A gripper's jaws are worked by a bronze nut that pushes two steel levers. Each lever's round end sits in a notch of the nut and wears the bronze, so the notch's upper and lower faces need a lining.

- The notch is 16.1 mm high, 10.6 mm deep and 16 mm wide. Its inner corners have a 2.5 mm radius.
- The lever's hardened end is 12 mm across and 16 mm wide. It should have about 0.1 mm of play in all.
- The end rocks and slides. Its contact moves between 1.6 and 4.2 mm from the notch's mouth.
- It presses with up to 3.9 kN, on either face.
- The lining is greased and stays in place without screws.
- Each gripper takes four linings. We need 24 a year.

A round end on a flat face touches along a line, so contact pressure decides the material. For steel on steel it is about 0.418 × √(3,900 × 210,000 / (15.6 × 6)) = 1,240 MPa. Bronze or soft steel would dent, so the pad is O1 tool steel, hardened.

It is 8 × 15.6 × 2 mm. Two pads leave 12.1 mm for the 12 mm lever end, which gives the play asked for. The 8 mm length covers the whole path of the contact and stops just short of the notch's rounded corners, so the pad lies flat. Behind it, the bronze sees a mean of only 3,900 / (8 × 15.6) = 31 MPa. With the contact 1.6 mm from the mouth, the load leans on the pad's outer end and peaks at about 2 × 3,900 / (3 × 1.6 × 15.6) = 104 MPa, which the nut's phosphor bronze still bears.

The plain block is sawn from 2.5 mm ground flat stock, hardened, then ground on both faces to make it flat and bring it to 2 mm. It is glued in, since the load always presses it against the nut.

The model, in build123d:

```python
"""Nut pad."""

from build123d import *

Z = Vector(0, 0, 1)


def both(size, middle=0):
    return middle - size, middle + size


def layer(sketch, low, high, mode=Mode.ADD):
    """Extrudes a sketch from z = low to z = high."""
    extrude(Pos(0, 0, low) * sketch, high - low, dir=Z, mode=mode)


def block(x, y, z, radius=0, mode=Mode.ADD):
    layer(rectangle(x, y, radius), *z, mode)


def rectangle(x, y, radius=0):
    with BuildSketch() as sketch:
        with Locations((sum(x) / 2, sum(y) / 2)):
            Rectangle(abs(x[1] - x[0]), abs(y[1] - y[0]))
        if radius:
            fillet(sketch.vertices(), radius)
    return sketch.sketch


LINK_T = 16
NUT_PAD = (8, 2)

with BuildPart() as pad:
    block(both(NUT_PAD[0] / 2), both(LINK_T / 2 - 0.2), both(NUT_PAD[1] / 2))

result = pad.part
```
